- Shuts the rear of a small drone's battery bay; opened with one finger, at least 100°, so the pack slides out over the latch.
- Datum: hinge axis on the centre plane; y rearward, z up.
- Hinge: two fixed 2 mm steel pins, reaching inward to 13 mm each side of centre.
- Doorway: 37 mm wide, roof at z 33.8. The belly lies at z −2.2 and meets the tail in a 9 mm radius. The tail leans back 8.5° and passes y 13.1 at roof height.
- Roof: 1.3 mm thick, with a catch slot 13 mm wide from y 6.2 to 10.0.
- Pack: 112 g, rear end at y 1.8, top about z 22. It bears on a 30 × 15 mm foam pad glued to the door at z 13.4, 10 mm thick and squeezed to 7.
- Must stay shut in a 0.5 m drop.
- 40,000 a year.

One ABS moulding can be door, hinge knuckle and latch spring together, which saves a spring and its assembly. The panel is 1.3 mm thick and follows the tail, with 0.3 mm of gap at the sides and roof. The knuckle is 4.4 mm across, cored out between the pins, with 2.2 mm holes so that it turns freely.

The latch is a U lying on its side, 12 mm wide and 2 mm thick. Folding it gives a long spring in a short depth, above the pack. Its barb enters the roof slot by 1.2 mm. I estimate 5 N on the tab to free it. With a lever of 25 mm to the bend, that is 5 × 25/7.6 = 16 MPa, low for ABS. The tab stands about 7 mm behind the panel and has a lip for the finger. The squeezed foam then pushes the door ajar. Whether the barb holds in the drop is to be tested.

The part in build123d (millimetres):

```python
"""Battery door. Hinged below and latched above. About 5 N on the tab frees the barb, and the foam pushes the door ajar. Drawn in its place in the drone: the hinge axis lies at y 40.2, z -42.8."""

import math
from build123d import *

SHAFT_SQUARE = 250
POD = SHAFT_SQUARE / math.sqrt(2)  # from the middle to a rotor's axis
WALL = 1.3
LONG_DRAFT = 0.6
UNDER_Z = -55
BELLY_Z = -45
NOSE_CORNER_Y = -68
TAIL_Y, TAIL_SLOPE = 48, 8.5
BELLY_EDGE_R = 9
BAY_HALF_W, BAY_ROOF_Z, BAY_CORNER_R = 18.5, -9, 3  # at the door
BAY_END_Y = 54
DOOR_GAP, KNUCKLE_D = 0.3, 4.4
HINGE_Y = TAIL_Y - BELLY_EDGE_R * math.tan(math.radians(90 - TAIL_SLOPE) / 2)
HINGE_Z = BELLY_Z + KNUCKLE_D / 2
HINGE_PIN_D = 2
HINGE_PIN_X = 13
HINGE_PLAY = 0.2
LATCH_W, LATCH_T, LATCH_BEND_Y, LATCH_TIP_Y = 12, 2.1, 37.5, 60
LATCH_LOW_Z, LATCH_HIGH_Z, LATCH_LIP = -18.4, -10.8, 1.5
CATCH_Y, CATCH_H, BARB_L = 50, 1.2, 3
BOTH = (-1, 1)
ON_BASE = (Align.CENTER, Align.CENTER, Align.MIN)


def slope(degrees):
    return math.tan(math.radians(degrees))


def prism(plane, outline, half):
    """An outline on a plane, extruded to both sides."""
    with BuildPart() as shape:
        with BuildSketch(plane):
            with BuildLine():
                Polyline(*outline, close=True)
            make_face()
        extrude(amount=half, both=True)
    return shape.part.solid()


def tail_y(z):
    """The outside of the sloping tail at that height."""
    return TAIL_Y + (z - BELLY_Z) * slope(TAIL_SLOPE)


def bay_draft(y):
    """How far each face of the bay has closed in at y."""
    return (BAY_END_Y - y) * slope(LONG_DRAFT)


def along_bay(section, front=NOSE_CORNER_Y, rear=BAY_END_Y):
    """A loft along the bay; section gives x, bottom, top, width and corner radius for a draft allowance."""
    with BuildPart() as shape:
        for y in (front, rear):
            x, bottom, top, w, r = section(bay_draft(y))
            with BuildSketch(Plane.XZ.offset(-y)) as face:
                with Locations((x, (bottom + top) / 2)):
                    Rectangle(w, top - bottom)
                if r:
                    fillet(face.vertices().group_by(Axis.Y)[-1], r)
        loft(ruled=True)
    return shape.part


def door_arc(wall, turn):
    """A point (y, z) on the door's rounded foot, turn degrees up from the belly."""
    r = BELLY_EDGE_R - wall
    return HINGE_Y + r * math.sin(math.radians(turn)), BELLY_Z + BELLY_EDGE_R - r * math.cos(math.radians(turn))


def latch_outline(inset):
    """The U of the latch spring, as (y, z) of its lower root, bend and upper tip."""
    r = (LATCH_HIGH_Z - LATCH_LOW_Z) / 2 - inset
    middle = (LATCH_HIGH_Z + LATCH_LOW_Z) / 2
    open_by = (LATCH_TIP_Y - LATCH_BEND_Y) * slope(LONG_DRAFT) * (1 if inset else 0.5)
    close_by = 0 if inset else open_by
    return [(tail_y(LATCH_LOW_Z) - WALL / 2, middle - r - open_by), (LATCH_BEND_Y, middle - r + close_by), (LATCH_BEND_Y - r + close_by, middle),
            (LATCH_BEND_Y, middle + r - close_by), (LATCH_TIP_Y, middle + r + open_by)]


def door_notch():
    """The finger notch in the door's top, with the inside of the latch spring."""
    root, low, bend, high, tip = latch_outline(LATCH_T)
    with BuildPart() as room:
        with BuildSketch(Plane.YZ):
            with BuildLine():
                Polyline(high, tip, (tip[0], 0), (2 * tip[0], 0), (2 * tip[0], root[1] - 1), root, low)
                ThreePointArc(low, bend, high)
            make_face()
        extrude(amount=LATCH_W / 2 + 1.2, both=True)
    return room.part


def door_holes():
    return [Solid.make_cylinder((HINGE_PIN_D + HINGE_PLAY) / 2, POD, Plane((s * (HINGE_PIN_X - 0.3), HINGE_Y, HINGE_Z), z_dir=(s, 0, 0))) for s in BOTH]


half, top, r, upright = BAY_HALF_W - DOOR_GAP, BAY_ROOF_Z - DOOR_GAP, KNUCKLE_D / 2, 90 - TAIL_SLOPE
over_knuckle = math.degrees(math.acos((BELLY_EDGE_R - KNUCKLE_D) / (BELLY_EDGE_R - WALL)))
with BuildPart() as door:
    with BuildSketch(Plane.YZ):
        with BuildLine():
            ThreePointArc(door_arc(0, 0), door_arc(0, upright / 2), door_arc(0, upright))
            Polyline(door_arc(0, upright), (tail_y(top), top), (tail_y(top) - WALL, top), door_arc(WALL, upright))
            ThreePointArc(door_arc(WALL, upright), door_arc(WALL, (upright + over_knuckle) / 2), door_arc(WALL, over_knuckle + 1))
            Line(door_arc(WALL, over_knuckle + 1), (HINGE_Y, HINGE_Z + r))
            ThreePointArc((HINGE_Y, HINGE_Z + r), (HINGE_Y - r, HINGE_Z), door_arc(0, 0))
        make_face()
    extrude(amount=half, both=True)
    add(along_bay(lambda d: (0, UNDER_Z, top - d, 2 * (half - d) - 0.1, BAY_CORNER_R), 0, BAY_END_Y + 1), mode=Mode.INTERSECT)
    with Locations((0, TAIL_Y, LATCH_LOW_Z + LATCH_T)):
        Box(LATCH_W + 2.4, 20, 20, align=ON_BASE, mode=Mode.SUBTRACT)
    root, low, bend, high, tip = latch_outline(0)
    barb, lip, side = BAY_ROOF_Z + CATCH_H, tip[1] + LATCH_LIP, LATCH_W / 2
    with BuildPart() as latch:
        with BuildSketch(Plane.YZ):
            with BuildLine():
                Polyline(high, (CATCH_Y - BARB_L - 2, tip[1]), (CATCH_Y - 0.6, barb - 0.02), (CATCH_Y, barb), (CATCH_Y, tip[1]),
                         (tip[0] - LATCH_LIP - 0.3, tip[1]), (tip[0] - LATCH_LIP, lip), (tip[0] - 0.5, lip), (tip[0], lip - 0.5),
                         (tip[0], tip[1] - LATCH_T - 0.1), (root[0], root[1] + LATCH_T), root, low)
                ThreePointArc(low, bend, high)
            make_face()
        extrude(amount=LATCH_W, both=True)
        flank = [(side - abs(y - root[0]) * slope(LONG_DRAFT), y) for y in (0, root[0], 2 * root[0])]
        add(prism(Plane.XY, flank + [(-x, y) for x, y in reversed(flank)], POD), mode=Mode.INTERSECT)
    add(door_notch(), mode=Mode.SUBTRACT)
    with BuildSketch(Plane.YZ):  # the knuckle is cored out between its pins
        with BuildLine():
            foot = [door_arc(WALL + 0.1, (over_knuckle + 2) * k / 2) for k in range(3)]
            ThreePointArc(*foot)
            Polyline(foot[-1], (HINGE_Y - 2 * r, foot[-1][1] + 1), (HINGE_Y - 2 * r, foot[0][1] - 0.2), foot[0])
        make_face()
    extrude(amount=HINGE_PIN_X - 1.6, both=True, mode=Mode.SUBTRACT)
    add(door_holes(), mode=Mode.SUBTRACT)

result = door.part
```
